Design the propeller of a thruster whose motor turns inside the propeller's hub. Datum: the rotor's aft face, positive aft.

- Rotor: 28.8 mm across, reaching to -29.55 mm. On an 8 mm radius its face has M2.5 threads 4 mm deep at 0° and 180°, and 3 mm through holes at 60°, 120°, 240° and 300°.
- Shaft end: 3.02 mm across, to +2.8 mm, with a 6 mm clip from +0.2 to +0.8 mm.
- Fixed neighbours: mount face at -30.3 mm; hub ring of 28 mm inside diameter from +3 mm; both hubs 32 mm across outside; duct bore 61.8 mm; four struts ahead.
- Duty: 40 N both ways, 4,700 rpm, 0.64 N m at a jam.
- Cooling water must pass into the rotor through its face.
- It is a spare part that a workshop changes, in fresh or sea water. 5,000 a year.

Three twisted blades on a cup call for moulding. Polycarbonate is chosen over nylon because 1% of swelling on the 30 mm radius would take a third of the gap to the duct.

The blades reach 30 mm radius, 0.9 mm from the duct. With three blades and four struts, no two blades' centre lines pass a strut together. An 80 mm pitch at 4,700 rpm gives 6.3 m/s. Thickness along the shaft falls from about 2.6 mm at the hub to about 1.5 mm at the tip, with 1.5 mm fillets at the roots.

Two 2.7 mm pegs enter the holes at 60° and 240° and take the torque before the screws touch: 0.64 N m over two pegs at 8 mm is 40 N each, or 7 MPa in shear. Two M2.5 screws hold it on. The 3 mm ports at 120° and 300° let in cooling water.

A recess clears the clip. The hub wall is 1.6 mm, thinning to 1 mm at the mouth.

CAD program (CadQuery, mm):

```python
"""Propeller. As in the brief, z points aft, but the rotor's aft face lies at z = 28 (DISC_TOP), not at 0."""

import math
import cadquery as cq

DRAFT = 1.0
SLOPE = math.tan(math.radians(DRAFT))
LEAD_IN, EDGE = 0.4, 0.3
DUCT_LENGTH = 44
SPIGOT_PLAY, PILOT_PLAY = 0.1, 0.06  # a side: round the rotor, and round the shaft's end at its nominal 3 mm
PROP_R, BLADES, BLADE_ANGLE = 30, 3, 105
PITCH, BLADE_Z = 80, 19
BLADE_EDGE, BLADE_CORNER = 0.9, 0.8
BLADE_FILLET, SKIRT_BLEND = 1.5, 30  # round each root, and where the skirt's two drafts meet under it
BLADE_ROWS = [  # along the blade: x, leading edge y, trailing edge y, thickness along the shaft
    (10, -10.7, 3.5, 3.0),
    (14, -10.6, 3.9, 2.8),
    (18, -10.0, 4.2, 2.4),
    (22, -8.7, 4.7, 2.0),
    (26, -7.0, 5.3, 1.7),
    (31, -4.6, 5.5, 1.4),
]
SKIRT_R, SKIRT_LOW, SKIRT_WIDEST = 16.3, -1.5, 16  # its ends lie flush with the hubs fore and aft
CAP_THICK, CAP_BOSS_D, CAP_BOSS_HIGH = 2, 8, 2.8
PEG_D, PEG_LONG = 2.7, 2
PROP_SCREW_CLEAR = 2.9
STATOR_R = 11
BOND = 0.05
MAGNET_THICK = 1.5
AIR_GAP = 0.6
MAGNET_R = STATOR_R + AIR_GAP + MAGNET_THICK
ROTOR_BORE_R = MAGNET_R + BOND
ROTOR_WALL = 1
ROTOR_COAT = 0.25
ROTOR_R = ROTOR_BORE_R + ROTOR_WALL
DISC_TOP = 28
DISC_R = ROTOR_R + ROTOR_COAT
DISC_HOLES_R, FLUSH_D = 8, 3
SHAFT_TOP = 30.8
SEAT_D = 3
CLIP_D = 6
CLIP_THICK = 0.6
CLIP_PLAY = 0.2  # between the rotor's face and the clip
CLIP_Z = DISC_TOP + CLIP_PLAY


def polar(radius, angle):
    return radius * math.cos(math.radians(angle)), radius * math.sin(math.radians(angle))


PROP_HOLES = [polar(DISC_HOLES_R, angle) for angle in (0, 180)]
PEG_HOLES = [polar(DISC_HOLES_R, angle) for angle in (60, 240)]
FLUSH_HOLES = [polar(DISC_HOLES_R, angle) for angle in (120, 300)]


def half_section(*points):
    """A section of (radius, z) corners, to be revolved about z; a third number rounds that corner."""
    section = cq.Sketch().polygon([point[:2] for point in points + points[:1]])
    for x, z, radius in (point for point in points if len(point) == 3):
        section = section.reset().vertices(cq.selectors.NearestToPointSelector((x, z, 0))).fillet(radius)
    return section.reset()


def helicoid(angle):
    """Height of the blade's mean surface, so many degrees from its centre line."""
    return BLADE_Z + PITCH * angle / 360


def propeller_blade():
    sections = []
    for x, lead, trail, thick in BLADE_ROWS:
        face, back = [], []
        for k in range(9):
            y = lead + (trail - lead) * k / 8
            z = helicoid(math.degrees(math.atan2(y, x)))
            half = (BLADE_EDGE + (thick - BLADE_EDGE) * math.sin(math.pi * k / 8)) / 2
            face.append((y, z + half))
            back.append((y, z - half))
        section = cq.Workplane("YZ", origin=(x, 0, 0)).spline(face).lineTo(*back[-1]).spline(back[::-1]).close()
        sections.append(section.val())
    disc = cq.Workplane("XY").circle(PROP_R).extrude(DUCT_LENGTH).rotate((0, 0, 0), (0, 0, 1), 180)
    blade = cq.Workplane(obj=cq.Solid.makeLoft(sections)).intersect(disc)
    return blade.faces("%CYLINDER").edges().sort(lambda edge: edge.Length())[:2].fillet(BLADE_CORNER)


blade = propeller_blade()
top, cup_r = DISC_TOP + CAP_THICK, DISC_R + SPIGOT_PLAY

# Hub, begun between two blades
propeller = (
    cq.Workplane("XZ")
    .placeSketch(half_section(
        (0, SKIRT_LOW), (SKIRT_R - (SKIRT_WIDEST - SKIRT_LOW) * SLOPE, SKIRT_LOW), (SKIRT_R, SKIRT_WIDEST, SKIRT_BLEND),
        (SKIRT_R - (top - SKIRT_WIDEST) * SLOPE, top, 1), (CAP_BOSS_D / 2 + LEAD_IN, top),
        (CAP_BOSS_D / 2, top + CAP_BOSS_HIGH), (0, top + CAP_BOSS_HIGH),
    ))
    .revolve(360, (0, 0, 0), (0, 1, 0))
    .rotate((0, 0, 0), (0, 0, 1), BLADE_ANGLE + 180 / BLADES)
)
for k in range(BLADES):
    propeller = propeller.union(blade.rotate((0, 0, 0), (0, 0, 1), BLADE_ANGLE + 360 * k / BLADES))
propeller = (
    propeller.edges("%BSPLINE")
    .filter(lambda edge: all(math.hypot(v.X, v.Y) < SKIRT_R + EDGE for v in edge.Vertices()))
    .fillet(BLADE_FILLET)
)

# Cup over the rotor, room for the clip, and the pilot for the shaft's end
pilot_r, clip_r, clip_top = SEAT_D / 2 + PILOT_PLAY, CLIP_D / 2 + LEAD_IN, CLIP_Z + CLIP_THICK + EDGE
cup = (
    cq.Workplane("XZ")
    .placeSketch(half_section(
        (0, SKIRT_LOW), (cup_r + (DISC_TOP - SKIRT_LOW) * SLOPE, SKIRT_LOW), (cup_r, DISC_TOP, EDGE),
        (clip_r + EDGE, DISC_TOP), (clip_r, clip_top), (pilot_r + EDGE, clip_top), (pilot_r, clip_top + EDGE),
        (pilot_r, SHAFT_TOP + 0.5), (0, SHAFT_TOP + 0.5),
    ))
    .revolve(360, (0, 0, 0), (0, 1, 0))
)
propeller = propeller.cut(cup)

# Drive pegs, screw holes and the ports for the cooling water
for x, y in PEG_HOLES:
    peg = cq.Solid.makeCone(PEG_D / 2, PEG_D / 2 - 0.1, PEG_LONG, cq.Vector(x, y, DISC_TOP), cq.Vector(0, 0, -1))
    propeller = propeller.union(cq.Workplane(obj=peg))
holes = (
    cq.Workplane("XY", origin=(0, 0, DISC_TOP))
    .pushPoints(PROP_HOLES).circle(PROP_SCREW_CLEAR / 2)
    .pushPoints(FLUSH_HOLES).circle(FLUSH_D / 2)
    .extrude(CAP_THICK)
)
propeller = propeller.cut(holes)

result = propeller
```
